Two folding stays hold up the lid of a portable record player, and this link is the upper half of each, 20,000 a year. It turns on 4.95 mm rivet shoulders at both ends, 51 mm apart: one on the lid, one at the knee, where it lies flat on the lower link. A stop on the lower link meets this link's edge 13 to 19 mm from the knee pivot and needs that edge 4 mm off the line of the pivots, so that the knee locks 5 degrees past straight. Washers 10 mm across press on it at both pivots, the lid pushes along it with about 10 N, and when it is folded a record lies 13 mm below the knee pivot.

A flat link in light compression suits a blanking die, so it is 1.52 mm DC01 strip, tumbled to take off the burrs and painted bronze.

The shank is 8 mm wide, which puts its edge the required 4 mm from the centre line; a wider one would meet the stop early and lock the knee short of 5 degrees. Its section is 12 mm², so 10 N stresses it by less than 1 MPa.

Both holes are 5.2 mm, 0.25 mm over the shoulders, and leave room for paint. The lid end is an 11 mm eye, just larger than the washer that bears on it. The knee end is a 22 mm disc, which keeps 2 mm above the record when folded. There are no bends, so the link fits the left or right side.

The model, in CadQuery:

```python
"""Upper stay."""

import cadquery as cq

THICK = 1.52
EYE = 5.2
STAY_L = 51
STAY_W = 8
KNUCKLE_D = 22

# A link, its knuckle at the origin.
result = (
    cq.Workplane("XY")
    .circle(KNUCKLE_D / 2)
    .extrude(THICK)
    .moveTo(-STAY_L / 2, 0)
    .rect(STAY_L, STAY_W)
    .extrude(THICK)
    .moveTo(-STAY_L, 0)
    .circle(5.5)
    .extrude(THICK)
    .pushPoints([(-STAY_L, 0), (0, 0)])
    .circle(EYE / 2)
    .cutBlind(THICK)
)
```
